Datum: middle of the underside; x toward the fingers, y across the forearm.
- Job: the washable half of a magnetic joint between a glove's cuff and an electronics pod.
- Below: a leather pad, 58 x 30, on which it must stay through every wash.
- Above: the pod's flat floor, 54 x 26. From it hang two bars at y = ±10, each 4 wide, 37.2 long, centred at x = 5 and 4.1 deep, and a 3.5 mm stud at x = -5, 3.3 deep.
- A strap 33 wide, centred at x = 5, runs along y between the pod's floor and the bars, down to 2.3 below that floor. It has a 6 x 14.2 window round the contact block, and a hole for the stud.
- Contact block 5 x 13.2 x 4.3 at x = 5, standing 1.0 into the pod, with twelve tails 0.8 long underneath.
- Magnets 3 x 10 x 2 at x = ±24, 10 N a pair.
- Six cords of 1.4 mm rise from below near x = 20. Their fibres need anchoring and their joints sealing in resin.
- Hand washed; 100 a year.

The pod's bars set the height: 4.1 of bar, 0.3 of air and a 0.6 floor make 5 mm. The pod sits on the two ends. Between them a saddle, 33.6 wide with its floor at 2.5, leaves the strap 0.2 clear, so the strap can't push the pod off its seat.

I print it in resin, sewing face down. The shape has pockets from both sides, which would be costly to mould for 100 a year.

Underneath is a well, 11.8 wide and 1.7 deep at the contacts, with a ramp that leads the cords up. Upside down on the bench it is a dish for the potting resin, once the contact block is glued in all round: the 0.15 gap about the block would let the resin run down to the contacts. Two 1.8 mm posts in it take the fibres, so a pull doesn't reach the solder.

The magnets' pockets are 2.25 deep for 2 mm magnets. Glue fills the rest, and each can be set just under the surface whatever the print does. Each corner has two 1.2 mm sewing holes, joined by a groove that sinks the thread.

CAD program (CadQuery, mm):

```python
"""Dock. The black saddle on the cuff: the strap passes over its middle, the pod sits on its ends, and it carries the contacts."""

import cadquery as cq

DOCK_LONG, DOCK_WIDE, DOCK_ROUND, DOCK_HIGH, SADDLE = 56, 28, 7, 5, 2.5  # the pod sits on the dock's ends; the saddle between them stays clear of the strap
WELL_REAR, WELL_RAMP, WELL_FRONT, WELL_WIDE, ANCHOR_AT, ANCHOR_D = -1, 13, 19.5, 11.8, (1.2, 3), 1.8
STRAP, STRAP_WIDE, STRAP_AHEAD = 1.5, 33, 5
TAPE = 0.7
SLOT = STRAP + TAPE + 0.1
SLOT_WIDE = STRAP_WIDE + 0.6
BAR = 1.8
STUD_D = 3.5
BAR_ROOM = 0.3
CENTRE_BARS = (10, 4)
CENTRE_STUD = -10
PLAY = 0.15
STITCH_D, STITCH_PITCH, THREAD, DOCK_SEWN = 1.2, 3, 0.4, (25.3, 8)  # a pair of sewing holes with a groove for the thread, and its place in each corner of the dock
CONTACT_LONG = 13.2
CONTACT_WIDE = 5
CONTACT_ROUND = 1
CONTACT_HIGH = 4.3
CONTACT_PROUD = 1.0
MAGNET_X = 24
MAGNET_LONG = 10
MAGNET_WIDE = 3
MAGNET_POCKET = 2.25
CONTACT_SEAT = DOCK_HIGH + CONTACT_PROUD - CONTACT_HIGH  # above the dock's underside


def contact_outline(more=0.0):
    """The plan of the connector's two halves, grown by more all round."""
    return (
        cq.Sketch()
        .rect(CONTACT_WIDE + 2 * more, CONTACT_LONG + 2 * more)
        .vertices()
        .fillet(CONTACT_ROUND + more)
    )


def well():
    """The room under the dock's contacts, round its two anchor posts. Upside down on the bench, with the contact block glued in all round, it is a closed dish for the resin"""
    posts = (
        cq.Workplane("XY")
        .pushPoints([(ANCHOR_AT[0], side * ANCHOR_AT[1]) for side in (-1, 1)])
        .circle(ANCHOR_D / 2)
        .extrude(CONTACT_SEAT)
    )
    return (
        cq.Workplane("XZ")
        .polyline([(WELL_REAR, 0), (WELL_FRONT, 0), (WELL_FRONT, 0.2), (WELL_RAMP, CONTACT_SEAT), (WELL_REAR, CONTACT_SEAT)])
        .close()
        .extrude(WELL_WIDE / 2, both=True)
        .cut(posts)
    )


def magnet_blocks(z, high, more):
    """A block from z up at each magnet's place, larger than it by more all round."""
    return (
        cq.Workplane("XY", origin=(0, 0, z))
        .pushPoints([(-MAGNET_X, 0), (MAGNET_X, 0)])
        .rect(MAGNET_WIDE + 2 * more, MAGNET_LONG + 2 * more)
        .extrude(high)
    )


strap_room = cq.Workplane("XY", origin=(STRAP_AHEAD, 0, SADDLE)).box(
    SLOT_WIDE, DOCK_WIDE + 2, DOCK_HIGH, centered=(True, True, False)
)

# room for the pod's bars and stud
pod_room = (
    cq.Workplane("XY", origin=(STRAP_AHEAD, 0, DOCK_HIGH - SLOT - BAR - BAR_ROOM))
    .pushPoints([(0, side * CENTRE_BARS[0]) for side in (-1, 1)])
    .rect(SLOT_WIDE + 2 * (BAR + BAR_ROOM), CENTRE_BARS[1] + 2 * BAR_ROOM)
    .pushPoints([(CENTRE_STUD, 0)])
    .circle(STUD_D / 2 + BAR_ROOM)
    .extrude(DOCK_HIGH)
)

contact_room = (
    cq.Workplane("XY", origin=(STRAP_AHEAD, 0, CONTACT_SEAT))
    .placeSketch(contact_outline(PLAY))
    .extrude(DOCK_HIGH)
)

thread_grooves = (
    cq.Workplane("XY", origin=(0, 0, DOCK_HIGH - THREAD))
    .rarray(2 * DOCK_SEWN[0], 2 * DOCK_SEWN[1], 2, 2)
    .rect(STITCH_D * 0.8, STITCH_PITCH)
    .extrude(2 * THREAD)
)

sewing_holes = (
    cq.Workplane("XY")
    .pushPoints([
        (i * DOCK_SEWN[0], j * DOCK_SEWN[1] + k * STITCH_PITCH / 2)
        for i in (-1, 1) for j in (-1, 1) for k in (-1, 1)
    ])
    .circle(STITCH_D / 2)
    .extrude(DOCK_HIGH)
)

result = (
    cq.Workplane("XY")
    .box(DOCK_LONG, DOCK_WIDE, DOCK_HIGH, centered=(True, True, False))
    .edges("|Z").fillet(DOCK_ROUND)
    .faces(">Z").edges().chamfer(0.4)
    .cut(strap_room)
    .edges("|X").edges(">>Z[1]").chamfer(0.7)
    .cut(pod_room)
    .cut(contact_room)
    .cut(well())
    .cut(magnet_blocks(DOCK_HIGH - MAGNET_POCKET, DOCK_HIGH, 0.1))
    .cut(thread_grooves)
    .cut(sewing_holes)
)
```
